The body of a hand-held marching compass carries all its other pieces outdoors, 1,500 a year; positions below are (angle anticlockwise from the right, height above the table), in mm. On the floor at height 2.8 stand an M2 pillar on the axis, under a 44.8 card, and a lifter spring on two M1.6 screws, 4 apart at radius 19.5, 134°; from height 12 a bezel of 48.4 bore turns, kept by 0.8 dog points at 13.6, and the lid lands outside it, to radius 27.2. Through the wall act an M2.5 clamp screw (23°, 8.8), a 2.6 lock stud sweeping −26° to −46° at 5.1, a 2.4 brake plunger (129°, 9) and two 1 mm rivets (165° and 174°, 7.8) for its 0.3 leaf, while M1.6 pairs 10 apart hold hinge (90°, 7.4) and prism bracket (−90°, 5.7), at up to 290 N a screw. Under the case a glued rubber ring, 48 outside, 36 inside and 1 thick, stands on the table; a 0.3 lubber mark lies with its 2 wide tang in the neck's top at 90°. The hinge's barrel, 4 in diameter and 22 long, lies 28.2 from the axis at height 12, and the clamp screw presses on a shoe 5 wide.

Everything here is located from one axis, so the case is turned from C360 brass, which is non-magnetic and threads well, then milled and drilled in a jig and blackened.

The bore is 46.4 mm: with the leaf on the wall, the card keeps 0.5 mm of clearance. The wall is 2.6 mm thick to give the clamp screw its thread. Flats 25 mm from the axis seat hinge and bracket, and leave about 2.3 mm of wall at their screws.

A 48.3 mm neck guides the bezel. Its groove is 1.1 mm wide and 0.45 mm deep, which leaves 0.5 mm of brass. The 54 mm flange below it receives the lid and carries 72 engraved ticks for setting a course; it is cut away for hinge and clamp.

The stud's slot is 11.5 × 2.8 mm, and its ends are the stops. A pocket 0.6 mm deep inside the wall takes the plunger's head.

The part in FreeCAD (millimetres):

```python
"""Case."""

import FreeCAD as App
import Part
from FreeCAD import Vector
from math import asin, cos, radians, sin, tan

PLAY = 0.1
FIT = 0.05
EDGE = 0.3  # chamfers and broken edges
CORNER = 0.4  # inside corners
FOIL = 0.3
SCREW_D = 1.6
SHOULDER_D = 2.6
GUIDE_W = 2.8
KNUCKLE_R = 2
FLUTE_D, FLUTE_DEPTH = 0.8, 0.15  # engraved compass points as round flutes
FLANGE_R, CASE_R, NECK_R, BORE_R = 27, 25.8, 24.15, 23.2
BASE_Z, FLOOR_Z, FLANGE_Z, SEAT_Z, NECK_Z = 0.2, 2.8, 11, 12, 14.7  # base and floor
GROOVE_W, GROOVE_DEPTH = 1.1, 0.45  # for the bezel's grub screws
FLAT_Y = 25
MOUNT_SCREWS = (-5, 5)
HINGE_SCREW_Z, BRACKET_SCREW_Z = 7.4, 5.7  # the hinge's screws stand high, against the lid's leverage
PAD_BORE_R = 18
PAD_T = 1
SETTING_TICKS = [(72, 0.25), (4, 0.5)]  # count and depth; the heavy ones are the zeros of the bezel's four marks
POINTS, POINT_L = 32, 4
PILLAR_THREAD = 2
LUBBER_TANG = 2
STUD_A, STUD_Z, LOCK_TRAVEL = -26, 5.1, 20
LIFTER_SCREW_X = -19.5
LIFTER_PITCH = 4
PLUNGER_A = 129
PLUNGER_Z = 9
SHANK_D = 2.4
STOP_H = 0.6
RECESS_D = 12
RECESS_W = 4
LEAF_ROOT_A = 161
LEAF_Z = 7.8
LEAF_RIVETS, LEAF_RIVET_D = (4, 13), 1  # angles from the leaf's root
GRUB_POINT_D = 0.8
GRUB_H = 1.6
CLAMP_A = 23
CLAMP_Z = 8.8
CLAMP_THREAD = 2.5
SHOE_W = 5
HINGE_Y = 28.2
HINGE_L = 22
GROOVE_Z = SEAT_Z + GRUB_H + GRUB_POINT_D / 2 + FIT - GROOVE_W
RECESS_R = BORE_R + STOP_H
LOCK_SLOT_A, LIFTER_A = STUD_A - LOCK_TRAVEL / 2, STUD_A - LOCK_TRAVEL
LOCK_SLOT_L = 2 * CASE_R * sin(radians(LOCK_TRAVEL / 2) + asin(SHOULDER_D / 2 / CASE_R))
KNUCKLE_ROOM = KNUCKLE_R + 2 * PLAY


def radial(shape, angle, r, z):
    """Set a shape on the case's wall: its z points outward, its y up."""
    c, s = cos(radians(angle)), sin(radians(angle))
    rotation = App.Rotation(Vector(-s, c, 0), Vector(0, 0, 1), Vector(c, s, 0))
    return shape.transformed(App.Placement(Vector(r * c, r * s, z), rotation).toMatrix())


def turned(shape, angle):
    """Turn a shape about the case's axis."""
    return shape.rotated(Vector(0, 0, 0), Vector(0, 0, 1), angle)


def wall_drill(d, x=0):
    """A drill through the wall, to be set with radial()."""
    return Part.makeCylinder(d / 2, 6, Vector(x, 0, -3))


def slot(length, d, height):
    """A round-ended slot along x, centred on the origin."""
    x, r, z = (length - d) / 2, d / 2, -height / 2
    wire = Part.Wire([
        Part.LineSegment(Vector(-x, -r, z), Vector(x, -r, z)).toShape(),
        Part.Arc(Vector(x, -r, z), Vector(x + r, 0, z), Vector(x, r, z)).toShape(),
        Part.LineSegment(Vector(x, r, z), Vector(-x, r, z)).toShape(),
        Part.Arc(Vector(-x, r, z), Vector(-x - r, 0, z), Vector(-x, -r, z)).toShape(),
    ])
    return Part.Face(wire).extrude(Vector(0, 0, height))


def setting_tick(depth):
    """A graver's vee across the flange."""
    half = depth * tan(radians(30))
    vee = Part.makePolygon([
        Vector(0, 0, -depth),
        Vector(0, half, 0),
        Vector(0, -half, 0),
        Vector(0, 0, -depth),
    ])
    return Part.Face(vee).extrude(Vector(FLANGE_R - CASE_R + EDGE, 0, 0))


section = [
    (0, BASE_Z),
    (PAD_BORE_R - CORNER, BASE_Z),
    (PAD_BORE_R - CORNER, PAD_T),
    (CASE_R - EDGE, PAD_T),
    (CASE_R, PAD_T + EDGE),
    (CASE_R, FLANGE_Z),
    (FLANGE_R - EDGE / 2, FLANGE_Z),
    (FLANGE_R, FLANGE_Z + EDGE / 2),
    (FLANGE_R, SEAT_Z - EDGE / 2),
    (FLANGE_R - EDGE / 2, SEAT_Z),
    (NECK_R, SEAT_Z),
    (NECK_R, GROOVE_Z),
    (NECK_R - GROOVE_DEPTH, GROOVE_Z),
    (NECK_R - GROOVE_DEPTH, GROOVE_Z + GROOVE_W),
    (NECK_R, GROOVE_Z + GROOVE_W),
    (NECK_R, NECK_Z - EDGE),
    (NECK_R - EDGE, NECK_Z),
    (BORE_R, NECK_Z),
    (BORE_R, FLOOR_Z),
    (0, FLOOR_Z),
]
profile = Part.makePolygon([Vector(0, r, z) for r, z in section + section[:1]])
case = Part.Face(profile).revolve(Vector(0, 0, 0), Vector(0, 0, 1), 360)
floor_edge = min(
    case.Edges, key=lambda e: e.CenterOfMass.distanceToPoint(Vector(0, 0, FLOOR_Z))
)
case = case.makeFillet(CORNER, [floor_edge])
case = case.cut(Part.makeCylinder(PILLAR_THREAD / 2, FLOOR_Z))
for y in (-LIFTER_PITCH / 2, LIFTER_PITCH / 2):
    screw = Part.makeCylinder(SCREW_D / 2, FLOOR_Z, Vector(LIFTER_SCREW_X, y, 0))
    case = case.cut(turned(screw, LIFTER_A))

# Seats for the hinge block and the prism bracket
for angle, screw_z in [(90, HINGE_SCREW_Z), (-90, BRACKET_SCREW_Z)]:
    flat = Part.makeBox(HINGE_L, FLANGE_Z, 3, Vector(-HINGE_L / 2, -FLANGE_Z / 2, 0))
    case = case.cut(radial(flat, angle, FLAT_Y, FLANGE_Z / 2))
    for x in MOUNT_SCREWS:
        case = case.cut(radial(wall_drill(SCREW_D, x), angle, FLAT_Y, screw_z))

# The flange is cut away for the hinge and the clamp shoe
case = case.cut(
    Part.makeBox(
        HINGE_L,
        2 * KNUCKLE_ROOM,
        SEAT_Z - FLANGE_Z,
        Vector(-HINGE_L / 2, HINGE_Y - KNUCKLE_ROOM, FLANGE_Z),
    )
)
shoe_l, shoe_w = 2 * (FLANGE_R - CASE_R - PLAY), SHOE_W + 2 * PLAY
shoe = Part.makeBox(
    shoe_l, shoe_w, SEAT_Z - FLANGE_Z, Vector(FLANGE_R - shoe_l / 2, -shoe_w / 2, FLANGE_Z)
)
shoe = shoe.makeFillet(CORNER, [e for e in shoe.Edges if abs(e.Curve.Direction.z) > 0.5])
case = case.cut(turned(shoe, CLAMP_A))
tang_w = LUBBER_TANG + 2 * PLAY
case = case.cut(Part.makeBox(tang_w, 4, FOIL, Vector(-tang_w / 2, BORE_R - 2, NECK_Z - FOIL)))

# Clamp, lock and brake
case = case.cut(radial(wall_drill(CLAMP_THREAD), CLAMP_A, CASE_R, CLAMP_Z))
case = case.cut(radial(slot(LOCK_SLOT_L, GUIDE_W, 8), LOCK_SLOT_A, CASE_R, STUD_Z))
recess = turned(slot(RECESS_W + RECESS_D, RECESS_D, RECESS_W), 90)
recess = recess.translated(Vector(RECESS_R - RECESS_D / 2, 0, PLUNGER_Z))
case = case.cut(turned(recess, PLUNGER_A))
case = case.cut(radial(wall_drill(SHANK_D + PLAY), PLUNGER_A, CASE_R, PLUNGER_Z))
for a in LEAF_RIVETS:
    case = case.cut(radial(wall_drill(LEAF_RIVET_D + PLAY), LEAF_ROOT_A + a, CASE_R, LEAF_Z))

# Setting scale and compass points
for count, depth in SETTING_TICKS:
    tick = setting_tick(depth).translated(Vector(CASE_R, 0, SEAT_Z))
    case = case.cut([turned(tick, i * 360 / count) for i in range(count)])
flute = Part.makeCylinder(
    FLUTE_D / 2, POINT_L, Vector(CASE_R - FLUTE_DEPTH + FLUTE_D / 2, 0, PAD_T)
)
case = case.cut([turned(flute, i * 360 / POINTS) for i in range(POINTS)])

result = case.removeSplitter()
Part.show(result)
```
